This part closes the front of a servo motor, bolts it to a machine and holds its front bearing; 3,000 are needed a year. Measured rearward from the mounting face, the machine takes an 82 mm pilot standing 3 mm forward and four M10 screws through 12 mm holes on a 130 mm circle at 45°, the bearing (52 mm outside, 15 mm wide) starts at 16 mm and must be held both ways, and an optional seal of 58 mm outside diameter must fit in front of it. At 18 mm the flange meets a housing with a 100 mm bore, a 4 mm dowel at x 19, y -51.5 mm and M6 threads on a 56 mm radius at 60, 120, 210 and 330°, seen from the rear; coil heads begin at 48.7 mm. The joint must keep dust out, and the loads are 812 N across the bearing and 34.62 N·m of torque.

The flange needs true round seats but has plenty of idle volume, so I cast it in A356 in a gravity die and turn it from both sides, with 1.2 mm of stock on the machined faces.

- **Plate:** 113 mm square at the rear and 18 mm thick. The draft narrows it to 112.5 mm at the mounting face, which leaves 4.3 mm outside the mounting holes.
- **Bearing:** a hub runs back to 35 mm. Its 45 mm lip stops the outer ring at the rear, and a 55 mm groove takes a retaining ring in front.
- **Seal:** a 58 mm bore, 9 mm deep from the mounting face, stays empty until it is wanted.
- **Housing joint:** a 99.92 mm spigot, 7 mm long, centres the housing and carries an O-ring groove.
- **Weight:** six pockets between hub and spigot leave a floor, 7 mm thick behind the pilot and 4 mm outside it, and six ribs, which tie the bearing to the plate.
- **Screws:** sinks 8 mm deep put the 6 mm high M6 heads below the mounting face.

The part in build123d (millimetres):

```python
"""Front flange."""

import math
from build123d import *

BODY = 112
DRAFT, CORE_DRAFT = 1, 2
STOCK = 1.2  # on the machined faces of the gravity die castings
CAST_R = 1.5  # in their inside corners
LEAD, EDGE = 0.5, 0.3  # lead-in chamfer, broken edge
FLANGE, FLANGE_T, FLANGE_R = 113, 18, 9
FLANGE_PARTED = FLANGE + 0.2  # across the die's parting, where the draft begins
FLANGE_BREAK = 0.5  # on the cast outline, which scatters more than a cut edge
BOLT_CIRCLE, MOUNT_HOLE = 130, 12
PILOT_D, PILOT_H = 82, 3
SEAL_SEAT_D, SEAL_SEAT_AT = 58, 9  # stays empty: the shaft seal is an option
TIE_R, TIE_ANGLES = 56, (60, 120, 210, 330)  # M6 screws into both ends of the housing
VOID_R, SPARE_ANGLES = 56.5, (30, 150, 240, 300)  # blind savers in the rear face, where no M6 screw sits
TIE_HOLE = 6.6
FLANGE_SINK_D, FLANGE_SINK = 12, 8
FRONT_BEARING = (25, 33.6, 52, 15)  # 6205-2RS: bore, inner ring, outside, width
FRONT_BEARING_AT = 16
BORE_CLIP_GROOVE_D = 55
BORE_CLIP_GROOVE_W = 2.15
FLANGE_HUB_R, FLANGE_HUB_AT, FLANGE_LIP_D = 32.5, 35, 45
FLANGE_WALL, RIB_T = 4, 3.5
BORE_D = 100
SPIGOT_D, SPIGOT_L, SPIGOT_INNER_R = 99.92, 7, 46
GLAND_D, GLAND_W, GLAND_OFF = 96.8, 2.8, 1.2
FRONT_DOWEL = (19, -51.5)
DOWEL_IN = 6
DOWEL_HOLE = 4.1
UP = (Align.CENTER, Align.CENTER, Align.MIN)
CUT = Mode.SUBTRACT


def polar(radius, angle):
    return radius * math.cos(math.radians(angle)), radius * math.sin(math.radians(angle))


def ring_of(radius, angles, z=0):
    return [(*polar(radius, angle), z) for angle in angles]


def slope(length, angle=CORE_DRAFT):
    return length * math.tan(math.radians(angle))


def section(*points):
    """A half section through the Z axis, from (radius, z) corners."""
    with BuildSketch(Plane.XZ) as sketch:
        with BuildLine():
            Polyline(*points, close=True)
        make_face()
    return sketch.sketch


def drilled(diameter, depth, point=140):
    """A drilled hole from z = 0 downward, with its point."""
    r = diameter / 2
    return section((0, 0), (r, 0), (r, -depth), (0, -depth - r / math.tan(math.radians(point / 2))))


def blind_hole(diameter, depth):
    with BuildPart() as hole:
        revolve(drilled(diameter, depth), Axis.Z)
    return hole.part


def corners_at(builder, z, inner_r, outer_r):
    """The edges that lie in the plane z, between two radii."""
    flat = [e for e in builder.edges() if all(abs((e @ t).Z - z) < 0.001 for t in (0, 0.5, 1))]
    return [e for e in flat if all(inner_r < math.hypot((e @ t).X, (e @ t).Y) < outer_r for t in (0, 0.25, 0.5, 0.75, 1))]


def spigot_line(root, way, length):
    """A spigot with its O-ring gland and lead-in, from the joint face at z = root to its tip."""
    r, g = SPIGOT_D / 2, GLAND_D / 2
    steps = [(r, 0), (r, GLAND_OFF), (g, GLAND_OFF), (g, GLAND_OFF + GLAND_W), (r, GLAND_OFF + GLAND_W), (r, length - LEAD), (r - LEAD, length)]
    return [(radius, root + way * along) for radius, along in steps]


def spigot_cut(root, way, length, inner_r):
    """What the lathe takes off a joint face and its spigot."""
    tip, clear = root + way * length, root + way * (length + 2)
    return section((BODY, root), *spigot_line(root, way, length), (inner_r, tip), (inner_r, clear), (BODY, clear))


def flange_casting():
    back, front = FLANGE_T + STOCK, -PILOT_H - STOCK
    spigot_r, tip = BORE_D / 2 + STOCK, FLANGE_T + SPIGOT_L + STOCK
    seal_r, seat_r = SEAL_SEAT_D / 2 - STOCK, FRONT_BEARING[2] / 2 - STOCK
    lip = FRONT_BEARING_AT + FRONT_BEARING[3] - STOCK
    with BuildPart() as casting:
        with BuildSketch(Plane.XY.offset(back)):
            RectangleRounded(FLANGE_PARTED, FLANGE_PARTED, FLANGE_R)
        extrude(amount=-FLANGE_T - 2 * STOCK, taper=DRAFT)
        revolve(section((0, front), (PILOT_D / 2 + STOCK, front), (PILOT_D / 2 + STOCK + 0.2, 0), (0, 0)), Axis.Z)
        revolve(section((0, back), (spigot_r + 0.2, back), (spigot_r, tip), (FLANGE_HUB_R, tip),
                        (FLANGE_HUB_R - slope(FLANGE_HUB_AT - tip), FLANGE_HUB_AT), (0, FLANGE_HUB_AT)), Axis.Z)
        fillet(corners_at(casting, -STOCK, 0, spigot_r) + corners_at(casting, back, 0, spigot_r + 1), CAST_R)
        # Six pockets between hub and spigot leave ribs
        with BuildSketch(Plane.XY.offset(tip)) as pockets:
            Circle(SPIGOT_INNER_R)
            Circle(FLANGE_HUB_R + 0.5, mode=CUT)
            with PolarLocations(0, 3):
                Rectangle(BODY, RIB_T, mode=CUT)
            fillet(pockets.vertices(), 2.5)
        extrude(amount=FLANGE_WALL - tip, taper=CORE_DRAFT, mode=CUT)
        # Cored bore
        revolve(section((0, front), (seal_r, front), (seal_r - 0.3, SEAL_SEAT_AT - STOCK), (seat_r + 0.2, SEAL_SEAT_AT - STOCK), (seat_r - 0.3, lip),
                        (FLANGE_LIP_D / 2, lip), (FLANGE_LIP_D / 2 - 0.2, FLANGE_HUB_AT), (0, FLANGE_HUB_AT)), Axis.Z, mode=CUT)
        # Cored mounting holes and screw sinks
        with BuildSketch(Plane.XY.offset(-STOCK)):
            with PolarLocations(BOLT_CIRCLE / 2, 4, 45):
                Circle(MOUNT_HOLE / 2 - 1)
        extrude(amount=FLANGE_T + 2 * STOCK, taper=1.5, mode=CUT)
        with BuildSketch(Plane.XY.offset(-STOCK)):
            with Locations(*ring_of(TIE_R, TIE_ANGLES)):
                Circle(FLANGE_SINK_D / 2 - 1)
        extrude(amount=FLANGE_SINK, taper=3, mode=CUT)
        # Four blind savers in the rear face, between the M6 screws
        with BuildSketch(Plane.XY.offset(back)):
            with Locations(*ring_of(VOID_R, SPARE_ANGLES)):
                Circle(3.3)
        extrude(amount=FLANGE_WALL - back, taper=3, mode=CUT)
        fillet(corners_at(casting, FLANGE_WALL, 0, BODY) + corners_at(casting, FLANGE_SINK - STOCK, BORE_D / 2, BODY)
               + corners_at(casting, SEAL_SEAT_AT - STOCK, seat_r + 1, seal_r), CAST_R)
    return casting.part


def flange_bore_line():
    """The turned bore, from the pilot's face inward, without the ring groove."""
    seal_r, seat_r, floor = SEAL_SEAT_D / 2, FRONT_BEARING[2] / 2, FRONT_BEARING_AT + FRONT_BEARING[3]
    return [(seal_r + LEAD, -PILOT_H), (seal_r, LEAD - PILOT_H), (seal_r, SEAL_SEAT_AT), (seat_r + LEAD, SEAL_SEAT_AT),
            (seat_r, SEAL_SEAT_AT + LEAD), (seat_r, floor), (FLANGE_LIP_D / 2 - 1, floor)]


def flange_face(builder, z):
    return builder.faces().filter_by(Plane.XY).filter_by_position(Axis.Z, z - 0.01, z + 0.01)[0]


with BuildPart() as flange:
    add(flange_casting())
    # Mounting face, pilot, seal seat and bearing seat
    revolve(section((BODY, 0), (PILOT_D / 2, 0), (PILOT_D / 2, LEAD - PILOT_H), (PILOT_D / 2 - LEAD, -PILOT_H), *flange_bore_line(),
                    (0, flange_bore_line()[-1][1]), (0, -2 * PILOT_H), (BODY, -2 * PILOT_H)), Axis.Z, mode=CUT)
    with Locations((0, 0, FRONT_BEARING_AT - BORE_CLIP_GROOVE_W)):
        Cylinder(BORE_CLIP_GROOVE_D / 2, BORE_CLIP_GROOVE_W, align=UP, mode=CUT)
    revolve(spigot_cut(FLANGE_T, 1, SPIGOT_L, FLANGE_HUB_R + 1.5), Axis.Z, mode=CUT)
    with PolarLocations(BOLT_CIRCLE / 2, 4, 45):
        Hole(MOUNT_HOLE / 2)
    with Locations(*ring_of(TIE_R, TIE_ANGLES)):
        Hole(TIE_HOLE / 2)
        Cylinder(FLANGE_SINK_D / 2, FLANGE_SINK, align=UP, mode=CUT)
    with Locations((*FRONT_DOWEL, FLANGE_T)):
        add(blind_hole(DOWEL_HOLE, DOWEL_IN), mode=CUT)
    # Broken edges: the outline on both faces, and the mouths of mounting holes and screw sinks
    chamfer([edge for z in (0, FLANGE_T) for edge in flange_face(flange, z).outer_wire().edges()], FLANGE_BREAK)
    chamfer([edge for z in (0, FLANGE_T) for edge in flange_face(flange, z).edges().filter_by(GeomType.CIRCLE)
             if round(2 * edge.radius, 2) in (MOUNT_HOLE, FLANGE_SINK_D)], EDGE)

result = flange.part
```
